Background: this is the moving jaw of a two-jaw air gripper, made 600 times a year. It runs on rollers between two rails and carries the customer's finger.

Datum: turning axis, and the rails' seat as height 0; jaw closed.
- Rails: inner faces 4.9 to each side, tops at 12. Rollers 4 mm in diameter at ±45 degrees, centred 4.6 to each side at height 5.
- Room below the rails' seat: a window in the head's floor, 12.8 wide, out to 19.2 from the axis and down to height -3.3.
- Drive: a lever's round head, 4 mm in diameter and 6 thick, 3.9 from the axis. Its centre swings between heights -2.05 and -1, and it pushes with 132 N when closing and 172 N when opening.
- The opposite jaw mirrors this one; leave 0.6 between them.
- When closed, something on the jaw must stop the last roller, whose outer edge is at 22.8, with 0.2 of play.
- When open (8.2 further out), a face below the jaw must stand at 15.7 to push the roller cage.
- Finger: two M4 screws 9.5 apart and a 2.5 mm cross key.
- Roller load up to 420 N.

Rollers at 420 N on about 3 mm of flank give some 1,600 MPa, and the lever's head gives about 725 MPa in its slot. Both need a hard skin, but the finger threads should stay tough. So the jaw is milled from 16MnCr5, case-hardened only below the threads and ground in both raceways.

The block is 25.5 x 8.6 x 15.2 mm and starts 0.3 from the axis. Its top is 3.5 mm above the rails, so fingers pass over them. A vee in each flank takes the rollers.

A lug 7.2 long hangs 3.2 mm below. Its slot, 4.1 wide, lets the lever's head rise and fall as it swings, with rounded corners at the top. The lug's outer face is also the one that resets the cage.

A 1.55 mm cross hole at raceway height takes a pin that stands in both vees and stops the end rollers. The finger seat has a key slot 2.5 x 2 mm between two M4 threads, 6 mm deep.

The part in CadQuery (millimetres):

```python
"""Jaw, drawn from its inner end, 0.3 from the turning axis, and from its block's underside, 0.3 above the rails' seat."""

from math import cos, radians, tan
import cadquery as cq

JAW_STROKE = 8  # each jaw
PITCH = {3: 0.5, 4: 0.7, 5: 0.8, 6: 1, 8: 1.25}
POINT = tan(radians(31))  # height of a 118 degree drill point over its radius
LEAD_IN, ROOT_RADIUS = 0.3, 0.762  # the radius is in the loaded corners of hardened pieces
PIVOT_X = 8
PISTON_STROKE = JAW_STROKE + 0.2  # makes up for the play at both heads of a lever
RAIL_IN = 4.9
JAW_L, JAW_W, JAW_H, JAW_GAP, JAW_LIFT = 25.5, 8.6, 15.2, 0.6, 0.3
JAW_KEY, JAW_HOLES, JAW_THREAD, JAW_DRILL = (2.5, 2), 9.5, 6, 7.4  # finger seat: cross key and two M4
JAW_LUG, JAW_SLOT, JAW_SLOT_TOP = (7.2, 3.2), 4.1, 1.2
RACE_Z, RACE_RELIEF = 5, (0.8, 0.3)
ROLLER_D = 4
ROLLERS = 4
ROLLER_PITCH = 5
CAGE = (26.4, 0.38, 8.6)
CAGE_STOP, CAGE_STOP_HOLE, CAGE_PLAY = (1.5, 8), 1.55, 0.2  # each full closing sets a crept roller cage back, between a pin in its jaw and the other jaw's cage
JAW_SLOT_X = PIVOT_X - PISTON_STROKE / 2 - JAW_GAP / 2
RACE_Y = (RAIL_IN + JAW_W / 2) / 2
RACE_HALF = ROLLER_D / 2 / cos(radians(45))  # from a roller's centre to the root of its vee
CAGE_X = (CAGE[0] + CAGE_PLAY) / 2
CAGE_STOP_X = CAGE_X + ((ROLLERS - 1) * ROLLER_PITCH + ROLLER_D + CAGE_STOP[0]) / 2 + CAGE_PLAY - JAW_GAP / 2


def tapped(d, thread, depth):
    """A tapped hole with its drill point, as a solid that goes down from the origin."""
    drill = (d - PITCH[d]) / 2
    return (
        cq.Workplane("XZ")
        .polyline([
            (0, 0), (d / 2, 0), (d / 2, -thread), (drill, -thread),
            (drill, -depth), (0, -depth - drill * POINT),
        ])
        .close()
        .revolve(360, (0, 0, 0), (0, 1, 0))
    )


def flared_slot(width, depth, edge):
    """The corners of a slot that rises from 0, with a chamfered mouth."""
    half = [(width / 2 + edge, 0), (width / 2, edge), (width / 2, depth)]
    return half + [(-x, z) for x, z in reversed(half)]


def race(side, z):
    """A vee raceway with its grinding relief, as a solid along x; side is the sign in y of its place, and its root points the other way."""
    return (
        cq.Workplane("YZ", origin=(0, RACE_Y * side, z))
        .polygon(4, 2 * RACE_HALF)
        .extrude(JAW_L)
        .center(-side * (RACE_HALF + RACE_RELIEF[1]) / 2, 0)
        .rect(RACE_HALF + RACE_RELIEF[1], RACE_RELIEF[0])
        .extrude(JAW_L)
    )


start = (False, True, False)
lug = cq.Workplane("XY", origin=(0, 0, -JAW_LUG[1])).box(JAW_LUG[0], JAW_W, JAW_LUG[1], centered=start)
slot = (
    cq.Workplane("XZ", origin=(JAW_SLOT_X, JAW_W / 2, -JAW_LUG[1]))
    .polyline(flared_slot(JAW_SLOT, JAW_LUG[1] + JAW_SLOT_TOP, LEAD_IN))
    .close()
    .extrude(JAW_W)
    .edges("|Y and >Z")
    .fillet(ROOT_RADIUS)
)
jaw = cq.Workplane("XY").box(JAW_L, JAW_W, JAW_H, centered=start).union(lug).cut(slot)

for side in (-1, 1):
    jaw = jaw.cut(race(side, RACE_Z - JAW_LIFT))

stop_hole = (
    cq.Workplane("XZ", origin=(CAGE_STOP_X, JAW_W / 2, RACE_Z - JAW_LIFT))
    .circle(CAGE_STOP_HOLE / 2)
    .extrude(JAW_W)
)
key = (
    cq.Workplane("XY", origin=(JAW_L / 2, 0, JAW_H))
    .rect(JAW_KEY[0], JAW_W)
    .extrude(-JAW_KEY[1])
)
jaw = jaw.cut(stop_hole).cut(key)

for x in (-JAW_HOLES / 2, JAW_HOLES / 2):
    jaw = jaw.cut(tapped(4, JAW_THREAD, JAW_DRILL).translate((JAW_L / 2 + x, 0, JAW_H)))

result = jaw
```
